A lid on top of a floor robot opens by 95° on two of these. When it is shut, no hinge may show.

Datum is the hinge axis, with x to the rear and y up. The lid's underside is at y 1.8 mm and has a seat 0.5 mm deep, 8.2 mm wide, from x 6.9 to 17.1. The fixed cover overhangs the axis: its edge is at x 5, between y 2.1 and 4.3. Below that is a slot 8.8 mm wide. The pivot seats are 3.2 mm wide slots in two cheeks, 8.8 mm apart and 2.8 mm thick. They are open below, where an ABS keeper closes them: a plate 14.4 mm wide and 1.5 mm thick, thicker only under the cheeks, on one 2.2 mm screw 9 mm ahead of the axis.

Someone will lean on the open lid: allow 10 N at its far edge, 141 mm from the axis, shared by the pair. 400,000 a year.

The cover's edge lies between the axis and the lid, so a straight arm would hit it. The hinge is a gooseneck: it dips 10 mm below the axis, passes under the edge and comes up behind it to a flat foot in the lid's seat, where it is welded.

It is 8 mm wide, with 3 mm pins moulded on both sides. The neck is thinnest in its bend, 2.6 mm. Each hinge takes 5 N at about 135 mm, or 675 N mm, and 8 × 2.6² / 6 = 9 mm³ gives about 75 MPa. That is beyond ABS, and below the bending strength of polycarbonate, roughly 90 MPa. The margin is small, so the open lid needs a load test.

A heel on the gooseneck's arm stops the lid just past 95°. It brings the arm's rear face from 1.1 to 1.6 mm behind the axis, so that it meets the cover's edge 5.2 mm from the axis. Without the heel the lid would lean on to about 101°.

At the stop the 5 N on each hinge becomes 5 × 141 / 5.2 = 136 N, which presses the pins down on the keeper. A plate 1.5 mm thick on one screw can't bear that. It bends beside its screw, 6.5 mm from the pins: 136 × 6.5 = 884 N mm on 14.4 × 1.5² / 6 = 5.4 mm³ gives 164 MPa, about twice what ABS stands.

So the keeper's designer is asked for one that is 3 mm thick throughout, with two more 2.2 mm screws in line with the pins, one beside each cheek, 10 mm from the hinge's middle. Each new screw holds 68 N, 4.3 mm from the middle of its pin's seat. That bends the plate with 68 × 4.3 = 292 N mm, and even a strip 6 mm wide, with 6 × 3² / 6 = 9 mm³, bears it at 32 MPa. The cover's designer is asked for two bosses for these screws, and to make the present screw's boss 1.5 mm shorter. The turret cap's pins lie in keepers of the present kind and keep them, as a lidar screw leaves no room there for the wider one. The hinge fits the new keeper as it is, but it must not go into production before keeper and cover are changed.

Four ribs, 1.1 mm thick, brace the corner between neck and foot. Ribs fill that corner without a thick lump that would sink. The mould opens along the pins, and the gaps between the ribs are shut in that direction, so it needs a slide that forms them from below.

The part in build123d (millimetres):

```python
"""Lid hinge. A gooseneck about its own axis: x points to the rear, y up. The pair bears 10 N at the edge of the open lid."""

import math
from build123d import *

DRAFT = 0.6
SIDES = (1, -1)
TOP = 79.5
LID_WALL = 2.5
HINGE_Z = 75.2
HINGE_WIDE = 8
HINGE_RIBS, HINGE_RIB = 4, (1.1, 3)  # thick, high


def outline(*corners):
    """A face through the corners (x, y), or (x, y, radius)."""
    if sum(a[0] * b[1] - a[1] * b[0] for a, b in zip(corners, corners[1:] + corners[:1])) < 0:
        corners = corners[::-1]
    face = Face(Wire.make_polygon([c[:2] for c in corners]))
    for x, y, *r in corners:
        if r and r[0]:
            face = face.fillet_2d(r[0], [min(face.vertices(), key=lambda v: math.hypot(v.X - x, v.Y - y))])
    return face


def disc(d, x=0, y=0):
    return Face(Wire.make_circle(d / 2, Plane((x, y, 0))))


def blocks(sketch, z0, z1, draft=None, on=Plane.XY):
    """The sketch, true at z0, drawn to z1 and narrowing by the draft. Walls up to 3 high need none."""
    draft = (DRAFT if abs(z1 - z0) > 3.01 else 0) if draft is None else draft
    solids = []
    for face in [f for s in (sketch if isinstance(sketch, list) else [sketch]) for f in s.faces()]:
        solid = Solid.extrude(face.translate((0, 0, z0)), (0, 0, z1 - z0))
        if draft:
            walls = [f for f in solid.faces() if abs(f.normal_at().Z) < 0.5]
            solid = solid.draft(walls, Plane((0, 0, z0), z_dir=(0, 0, z1 - z0)), draft)
        solids.append(solid.moved(on.location))
    return solids


def pad(sketch, z0, z1, draft=None, on=Plane.XY):
    add(blocks(sketch, z0, z1, draft, on))


HINGE_SEAT = 0.5
HINGE_KNEE = (10, TOP - LID_WALL - HINGE_Z - 1.2)  # where a hinge's neck meets its foot

under, (x, y), (thick, high) = TOP - LID_WALL - HINGE_Z, HINGE_KNEE, HINGE_RIB
with BuildPart() as hinge:
    neck = outline((7, under + HINGE_SEAT), (17, under + HINGE_SEAT), (17, y), (x, y), (x, -10, 9.9), (-1.8, -10), (-1.8, 0), (1.1, 0), (1.1, -6.9), (7, -6.9, 5.8))
    heel = outline((1, 0), (1.6, 0), (1.6, -7), (1, -7))  # meets the cover's edge and stops the lid just past 95 degrees
    for s in SIDES:
        pad(neck + disc(3.8) + heel, 0, s * HINGE_WIDE / 2)
        pad(disc(3), s * HINGE_WIDE / 2, s * (HINGE_WIDE / 2 + 3))
    span = HINGE_WIDE - 0.4 - thick
    for z in [span * (k / (HINGE_RIBS - 1) - 0.5) for k in range(HINGE_RIBS)]:
        pad(outline((x - 1, y), (x + high, y), (x - 1, y - high)), z - thick / 2, z + thick / 2)

result = hinge.part
```
